This is the upper half of a drone's sensor nose. It holds the pilot's camera and a satellite antenna, and keeps rain off the electronics below.

- Datum: body centre, z up, nose towards −y.
- Joins a tray at z 0 that is 124 wide, from y −149 to −282, with 18 mm corners cut off in front. Screws of 2.9 mm rise from it at (±55, −160) and (±55, −252), reaching z 9.
- The body's deck is at z 60, behind y −147. An M4 screw ties the cover down to it at (0, −130).
- The antenna's foot stands on z 68, screwed from below at (±16, −158); its lead passes at (0, −166).
- The camera is 30 wide, 22 deep and 26 high, held by M3 screws from both sides at y −262, z 43. It looks forward, and its lead leaves behind at z 35.
- Light loads: camera 35 g, antenna 45 g.
- Outdoors, wet. 250 a year.

A hollow cover with an open camera well, ribs and bosses would need a costly moulding tool, and 250 a year don't repay it. I print it in nylon powder, with 2 mm walls.

The camera sits between two ribs about 5 mm thick, in a well 30.4 mm wide that is open to the front and top. It slides in from the front, and its screws pass straight through the ribs. A 6 mm hole in the well's back takes the lead. Left open, it would let rain in onto the electronics: water off the roof runs down that wall, and the 3 mm lead leaves a gap of 1.5 mm all round. So the gap is filled with neutral-cure silicone from inside, after the camera is fitted and before the cover goes on the tray. To change the camera, the silicone is cut out and renewed.

The roof falls forward at 32° from y −208, and its long edges slope at 25°, so that water runs off. At the back, a lip 7 mm thick reaches over the deck with 1 mm of air below it. A small boss under the lip closes that gap at the tie screw, so tightening doesn't bend the lip.

Four 11 mm bosses with 2.3 mm holes take the tapping screws from the tray.

CAD program (CadQuery, mm):

```python
"""Nose cover."""

import math
import cadquery as cq


def cos(degrees):
    return math.cos(math.radians(degrees))


CLEAR = {3: 3.4, 4: 4.5, 5: 5.5, 6: 6.6}
NOSE_TIE = (0, -130)  # the M4 screw that ties the cover down to the body's deck
DECK = 60
NOSE_W, NOSE_BACK, NOSE_TIP, NOSE_CHAMFER = 124, -149, -282, 18
NOSE_TOP, NOSE_BOTTOM, NOSE_WALL, NOSE_ROUND = 68, -37, 2, 5
NOSE_BROW, NOSE_SLOPE, NOSE_SHOULDER, NOSE_LIP = -208, 32, 14, -124
COVER_SCREWS = [(x, y) for x in (-55, 55) for y in (-160, -252)]
CAMERA, CAMERA_W, RIB_T, RIB_TOP, CAMERA_FLOOR, CAMERA_BACK = (0, -262, 43), 30, 5, 57, 26, -240
NOSE_SPOTS, NOSE_SPOT_D = [(-35, -266), (35, -266)], 11
MAST_Y = -176
FOOT_SCREWS = [(-16, -158), (16, -158)]


def slope(x, y, z, rotate):
    return cq.Workplane("XY", origin=(x, y, z)).transformed(rotate=rotate)


def nose_hull(inset):
    side, corner = NOSE_W / 2, NOSE_W / 2 - NOSE_CHAMFER
    outline = (
        cq.Workplane("XY", origin=(0, 0, NOSE_BOTTOM + inset))
        .polyline([(side, NOSE_LIP), (-side, NOSE_LIP), (-side, NOSE_TIP + NOSE_CHAMFER), (-corner, NOSE_TIP), (corner, NOSE_TIP), (side, NOSE_TIP + NOSE_CHAMFER)])
        .close()
    )
    if inset:
        outline = outline.offset2D(-inset, "intersection")
    hull = outline.extrude(NOSE_TOP - NOSE_BOTTOM - 2 * inset)
    planes = [slope(0, NOSE_BROW, NOSE_TOP, (NOSE_SLOPE, 0, 0))]
    planes += [slope(hand * (side - NOSE_SHOULDER), 0, NOSE_TOP, (0, hand * 25, 0)) for hand in (1, -1)]
    for plane in planes:
        hull = hull.cut(plane.workplane(offset=-inset).rect(800, 800).extrude(200))
    # Every edge but those of the back face
    hull = hull.edges("not >Y").fillet(NOSE_ROUND - inset)
    if inset:
        back = cq.Workplane("XY", origin=(0, NOSE_BACK - inset, -100)).box(2 * NOSE_W, 60, 200, centered=(True, False, False))
    else:
        back = cq.Workplane("XY", origin=(0, NOSE_BACK, DECK + 1 - 200)).box(2 * NOSE_W, 60, 200, centered=(True, False, False))
    return hull.cut(back)


_, camera_y, camera_z = CAMERA
rib = [(NOSE_TIP + 1, CAMERA_FLOOR - 6), (NOSE_TIP + 1, RIB_TOP - 14), (NOSE_TIP + 13, RIB_TOP), (CAMERA_BACK + NOSE_WALL + 13, RIB_TOP), (CAMERA_BACK + NOSE_WALL, RIB_TOP - 12), (CAMERA_BACK + NOSE_WALL, CAMERA_FLOOR - NOSE_WALL), (NOSE_TIP + 8, CAMERA_FLOOR - NOSE_WALL)]

cover = (
    nose_hull(0)
    .cut(nose_hull(NOSE_WALL))
    .cut(cq.Workplane("XY").rect(800, 800).extrude(-100))
)

# The camera's well between two ribs
cover = (
    cover
    .union(cq.Workplane("YZ").polyline(rib).close().extrude(CAMERA_W / 2 + RIB_T, both=True))
    .cut(
        cq.Workplane("XY", origin=(0, CAMERA_BACK - 60, CAMERA_FLOOR))
        .box(CAMERA_W + 0.4, 60, 50, centered=(True, False, False))
    )
    .cut(
        cq.Workplane("YZ", origin=(0, camera_y, camera_z))
        .circle(CLEAR[3] / 2)
        .extrude(CAMERA_W / 2 + RIB_T, both=True)
    )
    # for the lead; silicone fills the gap round it
    .cut(cq.Workplane("XZ", origin=(0, CAMERA_BACK, camera_z - 8)).circle(3).extrude(6, both=True))
)

cover = cover.cut(
    slope(0, NOSE_BROW, NOSE_TOP, (NOSE_SLOPE, 0, 0))
    .pushPoints([(x, (y - NOSE_BROW) / cos(NOSE_SLOPE)) for x, y in NOSE_SPOTS])
    .circle(NOSE_SPOT_D / 2)
    .extrude(0.8, both=True)
)

cover = (
    cover
    .union(cq.Workplane("XY").pushPoints(COVER_SCREWS).circle(5.5).extrude(14))
    .cut(cq.Workplane("XY").pushPoints(COVER_SCREWS).circle(1.15).extrude(11))
)

top = cq.Workplane("XY", origin=(0, 0, NOSE_TOP))
cover = (
    cover
    .cut(top.pushPoints(FOOT_SCREWS).circle(CLEAR[3] / 2).extrude(-3))
    .cut(cq.Workplane("XY", origin=(0, MAST_Y + 10, NOSE_TOP)).circle(4).extrude(-3))
)

cover = (
    cover
    .union(cq.Workplane("XY", origin=(*NOSE_TIE, DECK)).circle(5).extrude(2))
    .cut(
        cq.Workplane("XY", origin=(*NOSE_TIE, DECK))
        .circle(CLEAR[4] / 2 + 0.25)
        .extrude(NOSE_TOP - DECK, both=True)
    )
)

result = cover
```
